An AC relay magnet loses its pull 100 times a second. This part must delay the flux in most of the pole so that the armature does not chatter.

1. The pole is round, 9 mm in diameter. A slot 1.6 mm wide and 1.5 mm deep crosses its face, centred 1.7 mm off the axis. The larger side is the one to be delayed.
2. The armature closes flat on the pole face, so nothing may stand above it. The coil's bobbin begins 2.4 mm below the face.
3. Two rivet ends on the armature dip 0.5 mm below the face and begin 9.4 mm from the pole's axis.
4. Contacts and spring load the armature with 28 N mm. The magnet's pull must stay above that throughout the cycle, at 50 Hz and from 184 V.
5. It must not work loose or buzz between -40 and +70 C.
6. One per relay, 500,000 a year.

A closed copper loop round part of the pole carries an induced current, which makes the flux there lag. While the free part's flux passes zero, the enclosed part still pulls.

The loop is a D: its bar lies in the slot, its arc outside the pole. The enclosed side is 39.9 mm² and the free side 10.5 mm², so about four fifths is delayed. I estimate that the pull then stays above 40 N mm at 184 V, to be tested.

Resistance decides how far the flux lags, so the material is pure copper. The bar is 1.46 mm wide, with 0.07 mm of play each side. The arc, 1.93 mm wide, ends 6.5 mm from the axis, clear of the rivets.

The ring is pierced and blanked from 1.2 mm strip. In the 1.5 mm slot this leaves 0.3 mm, enough to stake the core's edge over it without touching the armature.

The model, in CadQuery:

```python
"""Shading ring. A copper D round four fifths of the pole: at 184 V the pull stays over 40 N mm by estimate, against 28 from contacts and spring.

The origin is on the pole's axis; z = 0 is the slot's floor, 1.5 below the pole face."""

import math

import cadquery as cq

POLE_D = 9
SLOT_Y = 1.7
SLOT_W = 1.6
SHADE_T, SHADE_WALL = 1.2, 2

ring = cq.Workplane("XY")
for radius, flat in ((POLE_D / 2 + SHADE_WALL, SLOT_Y + SLOT_W / 2 - 0.07),
                     (POLE_D / 2 + 0.07, SLOT_Y - SLOT_W / 2 + 0.07)):
    x = math.sqrt(radius**2 - flat**2)
    ring = ring.moveTo(-x, flat).threePointArc((0, -radius), (x, flat)).close()

result = ring.extrude(SHADE_T)
```
